A flapper in a sump pump's check valve must be pushed shut with 20 to 90 N mm about its hinge, in any mounting position, and let open by 61.8° some 100,000 times under water. From the middle of the 6 mm hinge pin, which lies along y, the flapper's arms leave y ±11.4 mm free; when shut, its disc slopes up 15° away from the pin, with a blind socket, 1.4 mm wide and 3 mm deep, whose floor is at x 29.7, z 12.6. The fixed body offers a groove, 1.2 mm wide at its floor, at y 10.5, running down at 60° past the pin to about x -1.5, z -10.7. The shop has a wire former but no furnace, and needs 50,000 a year.

A torsion coil on the pin uses the room between the arms. I take 0.9 mm stainless spring wire, 301, with about seven turns of 8.1 mm mean diameter: 34.5 N mm per radian. Wound up 50° when shut, it gives 30 N mm. Open, it reaches 67 N mm and about 1,030 MPa. Fewer turns would be stiffer and raise that stress. Without stress relief the fatigue margin is small, so the life has to be tested.

Opening winds the coil tighter, from 7.2 to 7.0 mm inside, still clear of the pin. The short leg is straight, 10 mm long, and lies in the groove. The long leg first rises 11 mm to pass over the disc, then runs to its middle and turns down into the socket, so the push is central. Its bends have a radius of 1.8 mm, twice the wire.

The program draws the spring as it sits in the shut valve, already wound up 50°. Formed to that shape, it would not push the shut flapper at all. The wire former must be set for the free shape: 6.94 turns of 8.26 mm mean diameter, with the long leg 50° further round in the closing direction.

The part in FreeCAD (millimetres):

```python
"""Spring, as it sits with the flapper shut: wound up 50°, not in its free shape."""

from math import cos, radians, sin, tan

import FreeCAD as App
import Part
from FreeCAD import Vector

SEAT_Z = 16.4
SLOPE = 15
BEAD_H = 0.6
DOME_H = 5.5
REACH, DROP = 32, 2  # the pin lies so far from the middle of the disc, and so far under it
SOCKET_DEPTH = 3
SEAL_H = 2.65  # 50 Shore A, as the rated back pressure squeezes it on the seat
SEAT = App.Placement(Vector(0, 0, SEAT_Z), App.Rotation(Vector(0, 1, 0), -SLOPE))
FLAPPER = SEAT * App.Placement(Vector(0, 0, BEAD_H + SEAL_H), App.Rotation())
PIN = FLAPPER.multVec(Vector(-REACH, 0, -DROP))
WIRE, COIL_R, TURNS, PITCH, COIL_Y, BEND_R = 0.9, 4.05, 7, 1.05, 10.5, 1.8
SHORT_LEG, SHORT_ANGLE, KNEE_H, HOOK_H = 10, 60, 11, 10
COIL_ANGLE = 360 * TURNS + 90 - SHORT_ANGLE
LEG_WAY = Vector(cos(radians(SHORT_ANGLE)), 0, sin(radians(SHORT_ANGLE)))
LEG_OUT = Vector(LEG_WAY.z, 0, -LEG_WAY.x)
COIL_START = LEG_OUT * COIL_R + Vector(0, COIL_Y, 0)
COIL_END = Vector(COIL_R, COIL_Y - PITCH * COIL_ANGLE / 360, 0)
FOOT = COIL_START - LEG_WAY * SHORT_LEG
LONG_LEG = [
    COIL_END,
    COIL_END + Vector(0, 0, KNEE_H),
    FLAPPER.multVec(Vector(0, 0, HOOK_H)) - PIN,
    FLAPPER.multVec(Vector(0, 0, DOME_H - SOCKET_DEPTH)) - PIN,
]


def bent_wire(points, radius):
    """Edges of a polyline with its inner corners rounded."""
    edges = []
    start = points[0]
    for before, corner, after in zip(points, points[1:], points[2:]):
        back = (before - corner).normalize()
        ahead = (after - corner).normalize()
        half = back.getAngle(ahead) / 2
        inward = (back + ahead).normalize()
        bend_start = corner + back * (radius / tan(half))
        bend_middle = corner + inward * (radius / sin(half) - radius)
        bend_end = corner + ahead * (radius / tan(half))
        edges.append(Part.LineSegment(start, bend_start).toShape())
        edges.append(Part.Arc(bend_start, bend_middle, bend_end).toShape())
        start = bend_end
    edges.append(Part.LineSegment(start, points[-1]).toShape())
    return edges


short_leg = Part.LineSegment(FOOT, COIL_START).toShape()
turns = Part.makeHelix(PITCH, PITCH * COIL_ANGLE / 360, COIL_R)
turns.Placement = App.Placement(
    Vector(0, COIL_Y, 0), App.Rotation(LEG_OUT, LEG_WAY, Vector(0, -1, 0), "ZXY")
)
long_leg = bent_wire(LONG_LEG, BEND_R)
path = Part.Wire([short_leg, *turns.Edges, *long_leg])

profile = Part.Wire([Part.makeCircle(WIRE / 2, FOOT, LEG_WAY)])
result = path.makePipeShell([profile], True, False)
Part.show(result)
```
